A mower's arm has a hollow forearm in two halves that meet on its mid-plane, z = 0; this is the right one, 3,000 a year. The elbow axis is the origin, x runs along the forearm and y upward. A hollow post, 37 mm wide and 32 mm thick with 2.5 mm walls, rises from the elbow at 74° to x and ends 104 mm out. It has two cross holes, 82 and 96 mm along and 7 mm either side of its middle, 7.8 mm wide on the right and 7.2 mm on the left. A 50 mm round drive lies along x at y = 90, with side threads M3 at x = 161 and 139.5. A 51 mm seal ring, 3 mm deep, ends at x = 190, where the wrist turns 0.5 mm away. Folded, a 65 mm drum comes to x = 191, y = 22. The elbow peaks at 38 N m. Rain and jets must stay out.

Splitting the forearm lengthwise lets an A380 casting wrap the drive and still leave its die. The front is a half box with bevelled corners and a 2.5 mm wall round the 50 mm drive. Its underside is at y = 62.5, which passes the folded drum by about 8 mm. Behind, it slims to 40 to 42 mm high and 19 mm deep, enough to enclose the post.

Two tapered pegs cross the post and reach almost through to the other side, where tapped M3 ends receive the left half's screws. Each peg tapers to 7.0 mm at its tip, but it doesn't wedge: the post has metal only in its 2.5 mm walls, where the peg is 7.0 mm in the 7.2 mm hole and about 7.65 mm in the 7.8 mm one. That leaves at least 0.14 mm of play. With the pegs 19.8 mm apart, the forearm can rock 0.07 / 9.9 = 0.007 rad, or 0.4° either way, which is over 1 mm at the mouth. Before it is made, the assembly must change: the pegs are to be set in metal-filled epoxy, which fills the 0.07 to 0.1 mm round them. At 38 N m each peg carries about 38,000 / 19.8 = 1,920 N on 2.2 × 7.0 + 2.5 × 7.65 = 34.5 mm² of wall, as its tip ends 0.3 mm short of the post's face. That is 56 MPa, under the 80 MPa or so that such epoxy bears. Countersunk holes on the flank hold the drive.

The halves meet metal to metal on a 1.25 mm land. Behind it a rebate 0.7 mm deep takes wet sealant, and a 0.8 mm space round the post's entry takes a collar of it. The mouth clamps the seal ring.

The part in CadQuery (millimetres):

```python
"""Forearm right half."""

import math
import cadquery as cq

DRAFT = math.tan(math.radians(1))
LEAST_DRAFT = math.tan(math.radians(0.6))
CRANK = 90
POST_ANGLE = 74
POST_L, POST_HALF, POST_W, POST_PINS = 104, 18.5, 16, ((82, 7), (96, -7))
SLIM_W = 19
THICK_W = 27.5
FORE_END = 190
J4_X = 181
SMALL_R, SMALL_RADIAL = 25, (20, 41.5)
ROLL_SEAL_R = 25.5
SEAT_DEPTH = 3
SEAM_LAND, SEAM_W, SEAM_DEPTH = 1.25, 2.3, 0.7  # one half of each link has a rebate for the sealant behind the land on which the halves meet
COLLAR_T = 0.8
COLLAR_Y = 76.5

FORE_SLIM = ((-1.5, CRANK - 20, 3), (130, CRANK - 19, 0), (130, CRANK + 23, 0), (10, CRANK + 20, 9))
FORE_THICK = ((96, CRANK - 18, 0), (112, CRANK - THICK_W, 0), (280, CRANK - THICK_W, 0), (280, CRANK + THICK_W, 0), (112, CRANK + THICK_W, 0), (96, CRANK + 21, 0))


def oblong(length, width, r, x=0, y=0):
    return [(x + a * length / 2, y + b * width / 2, r) for a, b in ((1, -1), (1, 1), (-1, 1), (-1, -1))]


def outline(corners, inset=0, z=0):
    """A wire round convex corners (x, y, radius), anticlockwise, moved in by inset."""
    points, bends = [cq.Vector(x, y, z) for x, y, _ in corners], []
    for k, point in enumerate(points):
        back = (points[k - 1] - point).normalized()
        on = (points[(k + 1) % len(points)] - point).normalized()
        half, middle = math.acos(back.dot(on)) / 2, (back + on).normalized()
        tip = point + middle * (inset / math.sin(half))
        r = corners[k][2] and max(corners[k][2] - inset, 0.5)
        bends.append((tip + back * (r / math.tan(half)), tip + middle * (r / math.sin(half) - r), tip + on * (r / math.tan(half)), r))
    edges = []
    for k, (start, middle, end, r) in enumerate(bends):
        if r:
            edges.append(cq.Edge.makeThreePointArc(start, middle, end))
        edges.append(cq.Edge.makeLine(end, bends[(k + 1) % len(bends)][0]))
    return cq.Wire.assembleEdges(edges)


def lofted(corners, *levels):
    """A solid through the outline at each (height, inset)."""
    wires = [outline(corners, inset, z) for z, inset in levels]
    return cq.Workplane(obj=cq.Solid.makeLoft(wires, True))


def drafted(corners, z0, z1):
    """A solid that narrows from z0 toward z1."""
    return lofted(corners, (z0, 0), (z1, DRAFT * abs(z1 - z0)))


def half_bore(r, back, front, y=0, lean=0):
    """The half of a bore along x that lies at z > 0, whose floor may lean for the die."""
    return (
        cq.Workplane("XY")
        .polyline([(back - lean, y), (back, y + r), (front, y + r), (front, y)])
        .close()
        .revolve(180, (0, y), (1, y))
    )


def seam_plan(inset):
    slim, thick = [
        cq.Workplane(obj=cq.Solid.extrudeLinear(outline(corners, inset), [], cq.Vector(0, 0, SEAM_DEPTH)))
        for corners in (FORE_SLIM, FORE_THICK)
    ]
    front = cq.Workplane("XY").box(500, 500, 500).translate((FORE_END - inset - 250, 0, 0))
    return slim.union(thick).intersect(front)


def post(inset=0, width=POST_W):
    return lofted(
        oblong(POST_L, 2 * POST_HALF, 0, POST_L / 2),
        (0, inset), (POST_W - 5 - inset / 2, inset + 0.2), (width, 5 + inset / 2),
    ).rotate((0, 0, 0), (0, 0, 1), POST_ANGLE)


def collar_room():
    """For the sealant round the elbow's post, where that enters the forearm."""
    return post(-COLLAR_T, POST_W + COLLAR_T).intersect(drafted(oblong(200, 20, 0, 0, COLLAR_Y - 10), 0, SLIM_W))


def forearm_rebate():
    """From the collar along both walls to the seal."""
    return seam_plan(SEAM_LAND).cut(seam_plan(SEAM_LAND + SEAM_W))


def post_pin():
    """A drafted pin, tapped M3 from its free end."""
    z0, z1 = 0.3 - POST_W, POST_W + 1
    return (
        cq.Workplane("XZ")
        .polyline([
            (1.5, z0), (3.5, z0), (3.5 + LEAST_DRAFT * (z1 - z0), z1), (0, z1),
            (0, z0 + 9.5 + 0.6 * 1.25), (1.25, z0 + 9.5), (1.25, z0 + 8), (1.5, z0 + 8),
        ])
        .close()
        .revolve(360, (0, 0), (0, 1))
    )


wall = THICK_W - SMALL_R

forearm = lofted(FORE_SLIM, (0, 0), (SLIM_W - 6, 0.2), (SLIM_W, 6))
forearm = forearm.union(lofted(FORE_THICK, (0, 0), (THICK_W - 10, 0.3), (THICK_W, 10)))
forearm = forearm.cut(lofted(FORE_SLIM, (0, wall), (SLIM_W - 7, wall + 0.2), (POST_W, 6.6)))

cavity = lofted(FORE_THICK, (0, wall - 0.05), (THICK_W - 11, wall + 0.3), (SMALL_R, 11))
cavity = cavity.cut(drafted(oblong(120, 120, 0, FORE_END + 55, CRANK), THICK_W, 0))  # leaves a wall round the seal
forearm = forearm.cut(cavity)

forearm = forearm.cut(half_bore(ROLL_SEAL_R, FORE_END - SEAT_DEPTH, FORE_END + 5, CRANK, 2))
forearm = forearm.cut(half_bore(SMALL_R - 0.2, FORE_END - 8, FORE_END, CRANK))
forearm = forearm.cut(post(-0.2))
forearm = forearm.cut(collar_room())
forearm = forearm.cut(drafted(oblong(120, 120, 0, FORE_END + 59.5, CRANK), THICK_W + 1, -1))
forearm = forearm.cut(forearm_rebate())

# pins through the elbow's post
for u, v in POST_PINS:
    forearm = forearm.union(post_pin().translate((u, v, 0)).rotate((0, 0, 0), (0, 0, 1), POST_ANGLE))

# countersunk screws of the cartridge
forearm = (
    forearm.copyWorkplane(cq.Workplane("XY", origin=(0, 0, THICK_W)))
    .pushPoints([(J4_X - z, CRANK) for z in SMALL_RADIAL])
    .cskHole(3.4, 7.1, 90, wall + 0.5)
)

result = forearm
```
